Children assemble a toy octopus from boards held in spring clips. The part wanted is the front of its body, where the eyes go, and it carries four of the eight arms.

Measured from the body's centre, with the front toward −x and z = 0 at the lower edge:

- The two end edges stand at x = −25.0, y = ±72.2. A clip grips each at z = 35, its slot running forward and inward at 60° to the x axis.
- Four arm clips push up onto the lower edge at (−35.3, ±54.3) and (−56.3, ±17.9), facing outward 30° either side of −x.
- All slots take board of 1.5 to 1.6 mm, about 19 mm deep.
- The roof's flat underside lies at z = 73.25 and must be met at the front, with a push of up to 1.3 N.
- A waved arm loads its clip with 66 N mm.

The outside is coloured, the mass stays under 8 g, and 3,000 are needed a year for dry indoor use.

The end edges and the arm clips lie on two straight lines that meet at x = −66.7 on the centreline, at 120° inside. Two separate panels would need a connector at the nose, so this is one blank folded once, with two panels of 83.3 mm.

E-flute corrugated board of 1.5 mm fits the slots and weighs 5.5 g at 450 g/m². Solid card of that thickness would be well over the 8 g limit. The blank is die-cut and creased in one stroke, with its flutes square to the crease, then folded to a 1.5 mm inside radius and painted outside.

The height is 73.25 mm throughout, so the whole top edge meets the roof and the nose can push up against it. Nothing else needs the top edge, so it stays straight. The four free corners have 0.5 mm radii, the least for the steel rule.

The part in FreeCAD (millimetres):

```python
"""Face wall. Two eye panels, creased at the nose."""

from math import cos, radians, sin, tan

import FreeCAD as App
import Part
from FreeCAD import Vector

BOARD = 1.5
BLANK_CORNER = 0.5  # the least radius of a steel rule
FOLD_RADIUS = BOARD  # inside a creased fold
SQUARE_SEAT = 4
OBTUSE_ANGLE = 120
OBTUSE_SEAT = 5
ROOF_WIDTH = 145
WALL_HEIGHT = 70
FACE_HEIGHT = WALL_HEIGHT + SQUARE_SEAT - BOARD / 2  # up to the roof's underside, which rests on this edge
SIDE_WIDTH = 35
FACE_SWEEP = 180 - OBTUSE_ANGLE
FACE_HEADING = 90 - FACE_SWEEP  # each eye panel looks this far off the long axis
HALF_BODY = ROOF_WIDTH / 2 + SQUARE_SEAT
CORNER_X = -SIDE_WIDTH / 2 - OBTUSE_SEAT
NOSE_X = CORNER_X - HALF_BODY * tan(radians(FACE_HEADING))
FACE_PANEL = HALF_BODY / cos(radians(FACE_HEADING)) - OBTUSE_SEAT
FACE_END = (NOSE_X + FACE_PANEL * cos(radians(FACE_SWEEP)), FACE_PANEL * sin(radians(FACE_SWEEP)))
FACE_PLAN = [Vector(FACE_END[0], -FACE_END[1], 0), Vector(NOSE_X, 0, 0), Vector(FACE_END[0], FACE_END[1], 0)]


def cross_edges(part):
    """The short edges that run through the board."""
    return [e for e in part.Edges if isinstance(e.Curve, Part.Line) and abs(e.Length - BOARD) < 0.01]


def wall_section(plan):
    """A board whose middle plane follows the plan, folded on a crease at the nose."""
    start, nose, end = plan
    sweep = radians(FACE_SWEEP)
    # the way each eye panel looks
    start_out = Vector(-sin(sweep), -cos(sweep), 0)
    end_out = Vector(-sin(sweep), cos(sweep), 0)
    nose_out = Vector(-1, 0, 0)
    center = nose - nose_out * ((FOLD_RADIUS + BOARD / 2) / sin(sweep))
    inner = FOLD_RADIUS
    outer = FOLD_RADIUS + BOARD

    a = start + start_out * (BOARD / 2)
    b = center + start_out * outer
    c = center + end_out * outer
    d = end + end_out * (BOARD / 2)
    e = end - end_out * (BOARD / 2)
    f = center + end_out * inner
    g = center + start_out * inner
    h = start - start_out * (BOARD / 2)
    edges = [
        Part.LineSegment(a, b).toShape(),
        Part.Arc(b, center + nose_out * outer, c).toShape(),
        Part.LineSegment(c, d).toShape(),
        Part.LineSegment(d, e).toShape(),
        Part.LineSegment(e, f).toShape(),
        Part.Arc(f, center + nose_out * inner, g).toShape(),
        Part.LineSegment(g, h).toShape(),
        Part.LineSegment(h, a).toShape(),
    ]
    return Part.Face(Part.Wire(edges))


wall = wall_section(FACE_PLAN).extrude(Vector(0, 0, FACE_HEIGHT))
wall = wall.makeFillet(BLANK_CORNER, cross_edges(wall))

result = wall
Part.show(result)
```
